- Guides one side of a sliding litter in an aircraft cabin, and holds the plunger that locks it. One part should serve left and right: 20 a year.
- Datum: cabin floor, aluminium, and a line 296 mm from the cabin's centreline.
- Litter: a 2 mm aluminium foot along each side, underside 10 mm above the floor. Its tip lies 11 mm inward of the line; the litter's body begins 36 mm inward.
- Floor holes on the line, for M5 from below: one round at 860 mm from the middle, near the plunger; 18 mm slots at 430, 0, -430 and -860.
- Plunger: 6 mm pin, 10 mm spigot 2.5 mm long, flange with two M4 screws 30 mm apart. The pin stands 890 mm from the middle and 19 mm inward.
- Load: 1.8 kN down, spread along the rail.
- No grease near the casualty. -10 to +40 °C.

Without grease, the aluminium foot needs a plastic that slides dry, so the rail is acetal. The section is constant, so I order it as a profile, saw it to length, and only drill and tap it.

It is 1,840 mm long, 40 wide and 22 high. The groove is 3 mm high and 18 deep, so the foot has 1 mm of play above it and 1 mm at its tip. The load is light: 1,800 N over 17 x 1,840 mm is 0.06 MPa.

Heat matters more. Fixed at one end, 1,720 mm of acetal shrinks 1,720 x 0.00011 x 30 = 5.7 mm from 20 °C down to -10. The floor's slots allow 6 mm each way, so the threads can sit directly in the rail. They are M5, 12 mm deep, behind the groove.

The plunger's bores come down through the 9 mm above the groove, which also gives its M4 screws their thread. I drill them at both ends, so a rail turned round fits the other side.

CAD program (CadQuery, mm):

```python
"""Litter rail."""

import math
import cadquery as cq

TUB_FLOOR = -785
CASE_THREAD = 12
TRAY = (1970, 520, 50)
TRAY_Z = -775
TRAY_FOOT = 25
LITTER_RAIL, LITTER_RAIL_Y, LITTER_RAIL_SCREWS = (1840, 40, 22), 296, (-860, -430, 0, 430, 860)
PIN_D = 6
PIN_X = -890
PIN_Y = 277
PLUNGER_SPIGOT = (10, 2.5)
PLUNGER_PITCH = 30
PLUNGER_THREAD = 12
PITCH = {3: 0.5, 4: 0.7, 5: 0.8, 6: 1, 8: 1.25, 10: 1.5, 20: 2.5}
SIDES = (-1, 1)


def tan(degrees):
    return math.tan(math.radians(degrees))


def bore(body, face, places, d, depth):
    """Holes that go in from each place on a face."""
    return body.faces(face).workplane(origin=(0, 0, 0)).pushPoints(places).hole(d, depth)


def tap(body, face, places, d, depth):
    """Blind threads, with the tap drill two pitches deeper."""
    body = bore(body, face, places, d, depth)
    return bore(body, face, places, d - PITCH[d], depth + 2 * PITCH[d])


def litter_rail_section():
    """About the line of its screws; the groove opens toward -y."""
    (_, width, height), floor = LITTER_RAIL, TRAY_Z - TUB_FLOOR - 0.1
    back, bottom = 12, TRAY[1] / 2 + TRAY_FOOT + 1 - LITTER_RAIL_Y
    return [(back - width, 0), (back, 0), (back, height), (back - width, height), (back - width, floor + 3), (bottom, floor + 3), (bottom, floor), (back - width, floor)]


RAIL_PIN_HOLES = [(end * PIN_X, PIN_Y - LITTER_RAIL_Y) for end in SIDES]  # one rail serves both sides
RAIL_PIN_THREADS = [(x + end * PLUNGER_PITCH / 2, y) for x, y in RAIL_PIN_HOLES for end in SIDES]

spigot, depth = PLUNGER_SPIGOT
rail = cq.Workplane("YZ").polyline(litter_rail_section()).close().extrude(LITTER_RAIL[0] / 2, both=True)
rail = tap(rail, "<Z", [(x, 0) for x in LITTER_RAIL_SCREWS], 5, CASE_THREAD)
rail = bore(rail, ">Z", RAIL_PIN_HOLES, PIN_D + 0.2, LITTER_RAIL[2])

spigot_hole = (
    cq.Workplane("XZ")
    .polyline([(0, 0), (spigot / 2, 0), (spigot / 2, -depth), (0, -depth - spigot / 2 / tan(59))])  # the drill's point
    .close()
    .revolve(360, (0, 0, 0), (0, 1, 0))
)
for x, y in RAIL_PIN_HOLES:
    rail = rail.cut(spigot_hole.translate((x, y, LITTER_RAIL[2])))

rail = tap(rail, ">Z", RAIL_PIN_THREADS, 4, PLUNGER_THREAD)

result = rail
```
